- Carries a ring magnet past three Hall sensors, so that a servo amplifier knows the rotor's angle. 2,000 rpm, about 100 C, negligible torque.
- Datum: the hub's front face, which butts against another hub on the same shaft. Distances run to the rear.
- Shaft: 15.98 mm diameter as far as 17.5 mm, then an M12 x 1 thread up to 29.5 mm. A washer 24 mm outside and 2.5 mm thick, with a nut 6 mm high, clamps both hubs.
- Key: 5 mm wide, its top at radius 10 mm. It sets the hub's angle, and one pole of the magnet must be centred on it.
- Magnet: 42 mm outside, 26 mm bore, 3 mm thick, six poles on its face. Its front must lie 14.5 mm back.
- Sensor board: from 10 to 11.6 mm back, with a 28 mm hole through which the hub passes.
- Quantity: 3,000 a year.

It is a small round piece with a keyed bore, so I turn it from bar and broach the keyway. Free-cutting steel machines quickly, and unlike aluminium it also closes the magnet's flux path from behind. Zinc plating protects it.

The barrel is 25.9 mm in diameter. It centres the magnet's 26 mm bore with a thin bond line and passes the board's 28 mm hole with 1 mm to spare all round.

At the rear a flange 42 mm across and 2 mm thick backs the whole magnet. It begins 17.5 mm from the front, which puts the face of the 3 mm magnet at 14.5 mm.

The hub is 19.5 mm long and ends 2 mm past the shaft's 15.98 mm diameter. The washer therefore presses on the hub and not on the shaft's step, and the nut still ends within the thread.

The keyway is 5.04 mm wide, a close fit for angle, and clears the top of the key by 0.3 mm. The round barrel leaves the magnet free to turn until it is bonded, so that is done in a jig that centres a pole on the keyway.

The model, in CadQuery:

```python
"""Commutation hub. Origin on its front face; the rear lies toward -Z."""

import cadquery as cq

LEAD_IN = 0.5
BOND = 0.05
HUB_BORE_R = 8
HUB_FLANGE_T = 2
HALL_HUB_L = 19.5
HALL_RING = (26, 42, 3)
HUB_KEY = (5, 5, 28)
HUB_KEYWAY_R = 10.3
HUB_FLANGE_R = HALL_RING[1] / 2


def hub_outline(length, magnet):
    """A hub on the rear of the shaft: the seat for its ring magnet, a flange, and the chamfered bore."""
    seat, flange = magnet[0] / 2 - BOND, HUB_FLANGE_T - length
    return [(seat - LEAD_IN, 0), (seat, -LEAD_IN), (seat, flange), (HUB_FLANGE_R, flange), (HUB_FLANGE_R, LEAD_IN - length), (HUB_FLANGE_R - LEAD_IN, -length),
            (HUB_BORE_R + LEAD_IN, -length), (HUB_BORE_R, LEAD_IN - length), (HUB_BORE_R, -LEAD_IN), (HUB_BORE_R + LEAD_IN, 0)]


HALL_HUB = hub_outline(HALL_HUB_L, HALL_RING)
HUB_KEYWAY_W = HUB_KEY[0] + 0.04

keyway = cq.Workplane("XY").box(HUB_KEYWAY_R, HUB_KEYWAY_W, 2 * HALL_HUB_L, centered=(False, True, True))

hub = (
    cq.Workplane("XZ")
    .polyline(HALL_HUB)
    .close()
    .revolve(360, (0, 0, 0), (0, 1, 0))
    .cut(keyway)
)

result = hub
```
